This part closes the top of a 22 g indoor quadcopter, looks silver, and lets air reach the electronics; 200,000 a year. Measured from the floor and the rotor square's centre, nose to -y, it rests on two bridges, 0.8 mm thick, with tops at z = 22 and y = ±24.9, and passes between duct lips of radius 18.6 about (±23.5, ±23.5). At each side a barb 3.6 wide offers a ledge at z = 16.5 with its tip at x = ±21.7; through it a 1.4 mm peg runs out to x = ±23.5 at y = 0, z = 16.8. Two lugs at x = ±2 reach back from the rear bridge to y = 26.7, level with its top, and must refuse a reversed part. A 5 mm foam pad under the roof is squeezed by a quarter on a sensor at (0, 10.4), z = 20.5. It must stay on in a 1.5 m drop, below a box lid at z = 30.

The barbs and pegs already offer a hold, so the part needs no screws. I mould it in ABS, which snaps and takes silver paint, with a 0.95 mm wall.

Each side skirt reaches down to z = 15.5. Its window's sill snaps 0.2 mm below the barb's ledge and overlaps it by about 0.6 mm. A slot 1.8 mm wide straddles the peg and fixes the part fore and aft. Each window costs a slide; a drop test must prove the snap.

The roof's underside lies at z = 24.2 over the sensor, which leaves the pad 3.7 of its 5 mm. Once seated, the concave sides clear the lips by nearly 0.4 mm.

At the nose the skirt drops to z = 18.9; at the tail the rim rises to 22.8, over the lugs. Turned round, the nose skirt lands on them. Nine open slots, 1 mm wide, let air in. The outer walls have 2.5° of draft.

The model, in CadQuery:

```python
"""Cover."""

import math
import cadquery as cq

ROTOR = 23.5                    # each rotor axis from the two middle planes
DRAFT = 1.0
LIP_EDGE_Z = 22.0               # the lip's widest line, and the top of the end bridges
RIB = 0.8
DECK_Z = 16.8                   # top of the ribs, and the pegs' axis
END_BRIDGE_Y = 24.9
PEG_D = 1.4
BARB_W = 3.6
BARB_LAND = 0.3
BARB_RAMP = 1.3
COVER_WALL = 0.95
COVER_HALF_W, COVER_FRONT, COVER_REAR = 22.1, -26.8, 27.2
COVER_TOP = 25.2
CROWN_ACROSS, CROWN_ALONG, CROWN_Y = 130, 500, 5
COVER_ARC_R = 18.7              # concave sides, at the foot of the side skirts
COVER_DRAFT = 2.5
SIDE_SKIRT_Z, FRONT_SKIRT_Z, TAIL_Z = 15.5, 18.9, 22.8
SKIRT_RETURN = 1.4              # how far the deep skirts reach round the corners
RIM_Z = LIP_EDGE_Z              # the rim stands on the end bridges
SHOULDER_SIDE, SHOULDER_FRONT, SHOULDER_REAR, COVER_EDGE = 2.2, 2.0, 1.5, 0.5
COVER_INNER_EDGE, CATCH_PLAY = 0.3, 0.2
SLOT_W = 1.0                    # the slots are open, and vent the board
SLOT_PAIRS = [
    [(2.4, -21.4), (2.1, -20.6), (2.1, -8.2), (3.5, -6.8), (3.5, -1.1), (1.3, 1.1)],
    [(11.0, -6.6), (10.6, -5.9), (10.6, 2.2), (7.3, 5.5), (7.3, 10.1)],
    [(17.2, -3.3), (17.2, 3.3)],
    [(1.4, 12.4), (4.2, 15.2)],
]
SLOT_MIDDLE = [(0, 3.8), (0, 9.6)]
ROTORS = {                      # name: side in x, side in y, angle of a blade, sense of turning seen from above
    "front left": (1, -1, 57, -1),
    "front right": (-1, -1, 66, 1),
    "rear left": (1, 1, 38, 1),
    "rear right": (-1, 1, 7, -1),
}
AXES = [(sx * ROTOR, sy * ROTOR) for sx, sy, _, _ in ROTORS.values()]


def lean(height, angle):
    """How far a drafted face moves over that height."""
    return height * math.tan(math.radians(angle))


def cover_form(inset):
    """The cover as a solid down to the foot of its side skirts, or the room that lies inset within it."""
    outline = (
        cq.Sketch()
        .rect(2 * (COVER_HALF_W - inset), COVER_REAR - COVER_FRONT - 2 * inset)
        .vertices()
        .chamfer(COVER_HALF_W / 2)
        .reset()
    )
    height = COVER_TOP + 1 - SIDE_SKIRT_Z
    form = (
        cq.Workplane("XY", origin=(0, (COVER_FRONT + COVER_REAR) / 2, SIDE_SKIRT_Z))
        .placeSketch(outline)
        .extrude(height, taper=COVER_DRAFT)
    )
    # the crown: one arc across, which sinks toward nose and tail
    half = COVER_HALF_W + 2
    sections = []
    for y in (-30, 0, 30):
        crest = COVER_TOP - inset - (y - CROWN_Y) ** 2 / (2 * CROWN_ALONG)
        side = crest - half ** 2 / (2 * CROWN_ACROSS)
        sections.append(
            cq.Workplane("XZ", origin=(0, y, 0))
            .moveTo(-half, side)
            .threePointArc((0, crest), (half, side))
            .lineTo(half, 0)
            .lineTo(-half, 0)
            .close()
            .val()
        )
    form = form.intersect(cq.Workplane(obj=cq.Solid.makeLoft(sections)))
    # shoulders of the four arms
    form = form.faces(">Z").edges("<X or >X").fillet(SHOULDER_SIDE - inset)
    form = form.faces(">Z").edges("<Y").fillet(SHOULDER_FRONT - inset)
    form = form.faces(">Z").edges(">Y").fillet(SHOULDER_REAR - inset)
    # concave sides, which follow the ducts
    foot_r = COVER_ARC_R + inset
    cone = cq.Solid.makeCone(foot_r, foot_r + lean(height, COVER_DRAFT), height)
    for x, y in AXES:
        angle = math.degrees(math.atan2(y, x))
        form = form.cut(cq.Workplane(obj=cone.moved(cq.Location((x, y, SIDE_SKIRT_Z), (0, 0, 1), angle))))
    return (
        form.faces(">Z").edges()
        .sort(lambda e: e.Length())[-4:]
        .fillet(COVER_INNER_EDGE if inset else COVER_EDGE)
    )


def slot(line):
    """One slot along a line of points, with round ends."""
    plane = cq.Workplane("XY", origin=(0, 0, RIM_Z))
    if len(line) == 2:
        (x0, y0), (x1, y1) = line
        angle = math.degrees(math.atan2(y1 - y0, x1 - x0))
        outline = plane.center((x0 + x1) / 2, (y0 + y1) / 2).slot2D(math.dist(*line) + SLOT_W, SLOT_W, angle)
    else:
        path = cq.Wire.makePolygon([cq.Vector(x, y, RIM_Z) for x, y in line])
        outline = plane.newObject(path.offset2D(SLOT_W / 2)).toPending()
    return outline.extrude(COVER_TOP + 1 - RIM_Z)


def cover_slots():
    """The nine slots, as they run through the top."""
    slots = slot(SLOT_MIDDLE)
    for line in SLOT_PAIRS:
        slots = slots.union(slot(line)).union(slot([(-x, y) for x, y in line]))
    return slots


def catch_window():
    """The side skirts' openings: a slot that passes the peg, and a window whose sill snaps under the barb."""
    sill, head = DECK_Z - BARB_LAND - CATCH_PLAY, DECK_Z + BARB_RAMP - CATCH_PLAY
    length = 2 * (COVER_HALF_W + 1)
    window = (
        cq.Workplane("XY", origin=(0, 0, sill))
        .box(length, BARB_W + 2 * CATCH_PLAY, head - sill, centered=(True, True, False))
        .edges("|X")
        .fillet(CATCH_PLAY)
    )
    passage = (
        cq.Workplane("XY", origin=(0, 0, SIDE_SKIRT_Z))
        .box(length, PEG_D + 2 * CATCH_PLAY, DECK_Z - SIDE_SKIRT_Z, centered=(True, True, False))
    )
    return window.union(passage)


def make_cover():
    side_in, front_in = COVER_HALF_W - SKIRT_RETURN, COVER_FRONT + SKIRT_RETURN
    cover = cover_form(0).cut(cover_form(COVER_WALL))
    # the skirt stays deep only at the nose and at the two side arms
    length, depth = COVER_REAR - COVER_FRONT, RIM_Z - SIDE_SKIRT_Z
    spread = lean(depth, DRAFT)
    cover = cover.cut(
        cq.Workplane("XY", origin=(0, front_in + length / 2, SIDE_SKIRT_Z))
        .rect(2 * (side_in + spread), length + 2 * spread)
        .extrude(depth, taper=DRAFT)
    )
    cover = cover.cut(
        cq.Workplane("XY", origin=(0, COVER_FRONT, SIDE_SKIRT_Z))
        .rect(COVER_HALF_W, 4 * SKIRT_RETURN)
        .extrude(FRONT_SKIRT_Z - SIDE_SKIRT_Z)
    )
    # behind the rear bridge the rim rises to the tail
    start = END_BRIDGE_Y + RIB / 2
    cover = cover.cut(
        cq.Workplane("YZ")
        .polyline([
            (start, RIM_Z),
            (start, RIM_Z - 1),
            (COVER_REAR + 1, RIM_Z - 1),
            (COVER_REAR + 1, TAIL_Z),
            (start + TAIL_Z - RIM_Z, TAIL_Z),
        ])
        .close()
        .extrude(COVER_HALF_W, both=True)
    )
    return cover.cut(cover_slots()).cut(catch_window())


result = make_cover()
```
